This is the ankle axle of a powered prosthetic foot. It is pressed into the foot bracket, and both the shank and a rocker swing on it.

All places are measured outward from the middle, the same on both sides. Rocker bushes lie from 2.5 to 14.5 mm, bracket cheeks from 14.6 to 20.5, shank bushes from 20.6 to 29.6. The PTFE-lined bushes have 18.03 mm bores and the aluminium cheeks 17.95. Covers leave room to 35.6; at the magnet's end, a socket at 31.7 must clear the 1.5 mm flange of the magnet's plug, which lies on the axle's end. One end takes a plug of 13.94 mm, 4 mm deep, with the magnet that reads the foot's angle, so the axle must not turn in the cheeks; the bushes drag on it with about 5 N m.

At push-off the rocker lifts the axle with 6.7 kN and the shank presses it down with 4.8 kN. It goes in from one side, through everything, and sees rain. Keep it light. Quantity: 500 a year.

A single ground diameter of 17.99 mm serves all six seats: it has 0.04 mm of play in the bushes and 0.04 mm of interference in the cheeks. That grip should hold about 30 N m against 5 N m of drag, to be confirmed by test. With no steps, the axle can be pushed through from one side and ground in one set-up.

It is a tube with a 14 mm bore, which takes the magnet's plug with 0.06 mm of play and saves mass. From shank bush and cheek, 2.4 kN × 16.6 mm + 0.95 kN × 9 mm = 48 N m bend its middle; on 362 mm³ that makes 134 MPa.

PTFE linings need a hard, smooth and rust-free partner, hence stainless 420, turned, drilled, hardened and ground. The length of 60.9 mm runs from 29.7 mm at the magnet's end, 0.1 mm beyond the shank bush, to 31.2 mm at the leading end. The leading end narrows by 0.4 mm a side over 1.5 mm to find the cheeks; the other has a 0.4 mm chamfer. The leading end is 1.5 mm longer than the other so that its taper begins 0.1 mm outside the shank bush. With both ends at 29.7 mm the taper would begin 1.4 mm inside this bush, which would then bear on 7.6 of its 9 mm: 2.4 kN would make 17.5 MPa there instead of 14.8. The extra length weighs 1.2 g and stays 4.4 mm clear of the cover.

The model, in CadQuery:

```python
"""Axle. One hardened and ground tube, pressed into both cheeks; all four bushes run on it. The fit should hold 30 N m, or 3.5 kN endways, against 5 N m of their drag, to be confirmed by test. z runs along the axle: 0 is the end that takes the magnet's plug, -29.7 the middle and -60.9 the leading end."""

import cadquery as cq

LEAD_IN = 0.4
CHEEK_OUT = 20.5
AXLE_D = 18
AXLE_UNDER = 0.01
AXLE_BORE = 14
AXLE_LEAD = 1.5
JOURNAL = 9.2
AXLE_END = CHEEK_OUT + JOURNAL
AXLE_LENGTH = 2 * AXLE_END + AXLE_LEAD  # the leading taper lies beyond its shank bush
AXLE_RADIUS = (AXLE_D - AXLE_UNDER) / 2
AXLE = [(AXLE_BORE / 2, 0), (AXLE_RADIUS - LEAD_IN, 0), (AXLE_RADIUS, -LEAD_IN), (AXLE_RADIUS, AXLE_LEAD - AXLE_LENGTH), (AXLE_RADIUS - LEAD_IN, -AXLE_LENGTH), (AXLE_BORE / 2, -AXLE_LENGTH)]

result = cq.Workplane("XZ").polyline(AXLE).close().revolve(360, (0, 0, 0), (0, 1, 0))
```
